Two 18650 cells at the end of a battery string must be joined in parallel and led to a circuit board. Datum: pack axis and the cells' end face; sizes in mm.

- Cells: axes on radius 38, 30° apart; joined by spot welds.
- Channel in the cell holder: radius 32 to 44.
- Board: from 9.5 to 11.1 above the cells, with a plated slot 9.5 x 1 centred on radius 43.7, midway between the cells. The joint is soldered on the far face.
- Current: up to 20 A.
- Soldering must not heat the cells.
- Dry, inside a sealed pod.
- 4,000 a year.

Spot welding and soldering both suit nickel-clad steel strip, so I laser-cut the link from 0.3 mm stock and bend one tab. That needs no press tool for 4,000 a year.

The strip is an arc on radius 38 mm, 9 mm wide, with round ends over both cells. It lies inside the 12 mm channel. From the middle of its outer edge an 8 mm tab turns up on a 0.3 mm inside radius. Its foot stands between radius 43.2 and 43.5 mm, and it is bent by only 88°, so that its tip stands 0.4 mm further out. It is 12.5 mm high, so 1.4 mm shows above the board for the solder. The board's slot runs from radius 43.2 to 44.2 mm: an upright tab would have no clearance on its inner side, and one that leans in by 1° would catch the board by about 0.2 mm. The outward lean leaves 0.3 mm on either side, enough for a bend that is 1° out either way. Moving the whole tab out to the slot's middle would instead put its corners at radius 44.03 mm, in the channel's wall.

The joint is therefore more than 10 mm of thin steel away from the cells. The tab's section is 2.4 mm². Its resistance is 0.13 × 12.5 / 2.4 = 0.7 mΩ, which makes about 0.3 W at 20 A.

The model, in build123d:

```python
"""End link."""

from build123d import *

CELL_R = 38
CELLS = 12
CELL_STEP = 360 / CELLS
LINK_W, LINK_T = 9, 0.3
TAB_R = 43.2
TAB_H = 12.5
TAB_LEAN = 0.4  # the tip stands so far outside the foot, clear of both sides of the board's slot
TAB_BEND_R = 0.3
END_TAB_W = 8


def outline(points, plane=Plane.XY):
    """A closed sketch through (u, v) points; a third number is the radius of the arc that leads there, clockwise if positive."""
    with BuildSketch(plane) as sketch:
        with BuildLine():
            for a, b in zip(points, [*points[1:], points[0]]):
                if len(b) == 3:
                    RadiusArc(a[:2], b[:2], b[2])
                else:
                    Line(a[:2], b)
        make_face()
    face = sketch.sketch.face()
    return face if face.normal_at().dot(plane.z_dir) > 0 else -face


def section(profile):
    """A closed sketch through (radius, height) points, in the XZ plane."""
    return outline(profile, Plane.XZ)


UP = (0, 0, 1)


def link_flat(cells, tab_w, tab_end):
    """A strip over so many cells, with its tab reaching out to that radius."""
    half = (cells - 1) * CELL_STEP / 2
    with BuildSketch() as flat:
        SlotArc(Edge.make_circle(CELL_R, start_angle=-half, end_angle=half), LINK_W)
        with Locations((CELL_R, 0)):
            Rectangle(tab_end - CELL_R, tab_w, align=(Align.MIN, Align.CENTER))
    return flat.sketch


cells = 2
tab_w = END_TAB_W

r, root = TAB_BEND_R, TAB_R - TAB_BEND_R
with BuildPart() as strip:
    extrude(link_flat(cells, tab_w, root), LINK_T, dir=UP)
    extrude(section([(root, 0), (TAB_R + LINK_T, r + LINK_T, -r - LINK_T), (TAB_R + LINK_T + TAB_LEAN, TAB_H), (TAB_R + TAB_LEAN, TAB_H), (TAB_R, r + LINK_T), (root, LINK_T, r)]), tab_w / 2, both=True)

result = strip.part
```
